Two end plates carry eight sample trays between them on a slowly turning horizontal shaft. One design should serve both ends: 300 a year.

From the shaft's axis: the trays hang on 4 mm steel pins, evenly spaced on a 65 mm radius, the first 22.5 degrees from vertical. The pins turn in your part once per revolution, without lubrication. At one end they pass right through; at the other they reach 3.5 mm in. A loaded tray weighs about 0.2 kg.

A hub on the 10 mm shaft has a 32 mm flange, 3 mm thick, with four 3.4 mm holes on a 12.5 mm radius, at 45 degrees to the vertical. It passes on up to 0.8 N m. At one end an inductive switch looks at the outer face, 22 mm to the side and 30 below the axis, and needs one steel mark per turn.

The narrower end leaves 7 mm between trays and the next moving part. The housing's bore is 145 mm.

Eight steel pins turning dry suggest making the whole plate from bearing material. Acetal does that without bushes: half a tray, about 1 N on 4 x 3.5 mm, is under 0.1 MPa even where the pin is short.

The disc is laser cut from 6 mm plate, which leaves 0.5 mm on each side in the 7 mm space. At 142 mm across it clears the housing by 1.5 mm and keeps nearly 4 mm of material outside the pin holes. Those are 4.1 mm, with a 0.5 mm lead-in on both faces, because all eight pins have to be found at assembly.

Four 2.2 mm pilot holes take tapping screws through the hub's flange; 0.8 N m on their radius is 16 N each. The shaft's hole is 10.2 mm, which centres the disc on the shaft to 0.1 mm. The switch cannot see plastic, so a countersunk M3 steel screw, flush in the outer face, is the mark. Both discs have its hole.

The part in build123d (millimetres):

```python
"""Carousel disc."""

import math
from functools import cache
from build123d import *

WHEEL_R = 65
TRAYS = 8
PIN_D = 4
LEAD_IN = 0.5
DISC_D = 142
DISC_T = 6
DISC_X = (28, 466)
SHAFT_D = 10
HUB_SCREW_R = 12.5
SENSOR_GAP = 0.5
HEADS = {  # diameter, height and key of screw heads
    "ISO7380": {3: (5.7, 1.65, 2), 4: (7.6, 2.2, 2.5)},
    "EARTHING": {3: (5.7, 1.65, 2)},
    "ISO4762": {1.6: (3, 1.6, 1.5), 2.5: (4.5, 2.5, 2), 3: (5.5, 3, 2.5), 4: (7, 4, 3)},
    "ISO10642": {3: (6.72, 1.86, 2)},
    "ISO4026": {2.5: (2.5, 0, 1.3), 3: (3, 0, 1.5)},
    "TAPPING": {2.9: (5.5, 2.41, 0), 3.5: (6.6, 2.9, 0)},
}
PILOT_HOLE = 2.2
X, Y, Z = Vector(1, 0, 0), Vector(0, 1, 0), Vector(0, 0, 1)
CUT, BASE, TOP = Mode.SUBTRACT, (Align.CENTER, Align.CENTER, Align.MIN), (Align.CENTER, Align.CENTER, Align.MAX)
TRAY_ANGLES = [360 / TRAYS * (1.5 - k) for k in range(TRAYS)]
TRAY_AT = [(WHEEL_R * math.sin(math.radians(a)), WHEEL_R * math.cos(math.radians(a))) for a in TRAY_ANGLES]


def spot(x, y, z, way=Z, across=None):
    """A place whose z axis points along way: where a screw's head bears, or a unit sits."""
    return Location(Plane((x, y, z), x_dir=across or (Y if abs(way.X) > 0.9 else X), z_dir=way))


def ring(radius, count, start=0):
    return [(radius * math.cos(a), radius * math.sin(a)) for a in (math.radians(start + 360 * k / count) for k in range(count))]


def holes(spots, d, depth):
    with Locations(*spots):
        Cylinder(d / 2, depth, align=TOP, mode=CUT)


WHEEL_SWITCH = spot(DISC_X[1] + DISC_T + SENSOR_GAP, 22, -30, -X)


def spoked(t, bore):
    """The blank of both discs, with a bearing hole for each tray."""
    Cylinder(DISC_D / 2, t, align=BASE)
    holes([Pos(0, 0, t)], bore, t)
    holes([Pos(y, z, t) for y, z in TRAY_AT], PIN_D + 0.1, t)
    with Locations(*[spot(y, z, face, way) for y, z in TRAY_AT for face, way in ((0, -Z), (t, Z))]):
        Cone(PIN_D / 2 + 0.05, PIN_D / 2 + 0.05 + LEAD_IN, LEAD_IN, align=TOP, mode=CUT)


@cache
def make_carousel_disc():
    with BuildPart() as disc:
        spoked(DISC_T, SHAFT_D + 0.2)
        holes([Pos(x, y, DISC_T) for x, y in ring(HUB_SCREW_R, 4, 45)], PILOT_HOLE, DISC_T)
        index = Pos(WHEEL_SWITCH.position.Y, WHEEL_SWITCH.position.Z, DISC_T)  # the index switch sees this screw's head
        holes([index], 3, DISC_T)
        with Locations(index):
            Cone(1.5, HEADS["ISO10642"][3][0] / 2, HEADS["ISO10642"][3][1], align=TOP, mode=CUT)
    return disc.part


result = make_carousel_disc()
```
